A 56 kg spraying drone stands on two leg hoops, and this is the left one. Its ends enter two 25.2 mm split sockets that lie in line 60 mm below the rail's axis, from 186 to 243 mm either side of the rail's middle, and two M5 bolts square to the rail cross each end at 196 and 216 mm; the rail slopes 15° nose-down with its middle 408 mm above the ground. The hoop must touch the ground at least 200 mm ahead of and behind that middle, clear 80 mm of stubble in between, lean outward for a wider stance, and take 824 N in a 3 g landing on wet, fertilised soil, at 400 a year.

One continuous tube makes both legs and the runner, so there are no joints to work loose. It is 25 x 1.5 mm 6063-T6, which slides into the sockets with 0.2 mm to spare, and it is painted against fertiliser.

All ten bends lie in one plane and share a 50 mm radius, so one bending tool makes the hoop without turning the tube out of plane. That radius stretches the outside of each bend by 25%, and 6063-T6 breaks at about 10%, so the tube must be bent in temper T4, over a mandrel, and aged to T6 before it is painted. The whole hoop leans out 8°. Its 5.5 mm bolt holes are drilled 8° off its plane to meet the bolts.

The runner has two flats about 70 mm long, one at each end. Between them it rises to leave 97 mm clear.

Each foot takes 412 N. The rear leg bows out about 160 mm behind its foot, so as a free leg it sees 66 N m. Over a modulus of 614 mm³ that is 107 MPa. A drop test has to confirm it.

The part in CadQuery (millimetres):

```python
"""Hoop left, drawn flat in the XY plane: x runs forward along the rail from its middle, y up from the sockets' axis, z inboard."""

import math
import cadquery as cq

SLOPE, FRAME_Z = 15, 408
LEG_D, LEG_WALL, LEG_BEND, LEG_W, LEG_SPLAY = 25, 1.5, 50, -60, 8
LEG_BOLT_U, LEG_START = (196, 216), 186
LEG_CORNERS = [(-338, 436), (-400, 278), (-310, LEG_D / 2), (-178, LEG_D / 2), (-103, 110), (100, 110), (175, LEG_D / 2), (300, LEG_D / 2), (356, 111), (314, 262)]  # x, z


def sin(angle):
    return math.sin(math.radians(angle))


def cos(angle):
    return math.cos(math.radians(angle))


def to_frame(x, z):
    return x * cos(SLOPE) - (z - FRAME_Z) * sin(SLOPE), x * sin(SLOPE) + (z - FRAME_Z) * cos(SLOPE)


def hoop_path():
    """The corners of a hoop in its own plane: along the rails, and down from the sockets."""
    corners = [to_frame(x, z) for x, z in LEG_CORNERS]
    flat = [(u, (w - LEG_W) / cos(LEG_SPLAY)) for u, w in corners]
    return [(-LEG_START, 0), (flat[0][0], 0), *flat[1:-1], (flat[-1][0], 0), (LEG_START, 0)]


side = 1

path = cq.Wire.makePolygon([cq.Vector(u, w, 0) for u, w in hoop_path()]).fillet(LEG_BEND)
piece = (
    cq.Workplane("YZ", origin=(-LEG_START, 0, 0))
    .circle(LEG_D / 2)
    .circle(LEG_D / 2 - LEG_WALL)
    .sweep(path)
)

bolts = (
    cq.Workplane(cq.Plane((0, 0, 0), (1, 0, 0), (0, cos(LEG_SPLAY), -side * sin(LEG_SPLAY))))
    .pushPoints([(k * u, 0) for k in (-1, 1) for u in LEG_BOLT_U])
    .circle(5.5 / 2)
    .extrude(15, both=True)
)

result = piece.cut(bolts)
```
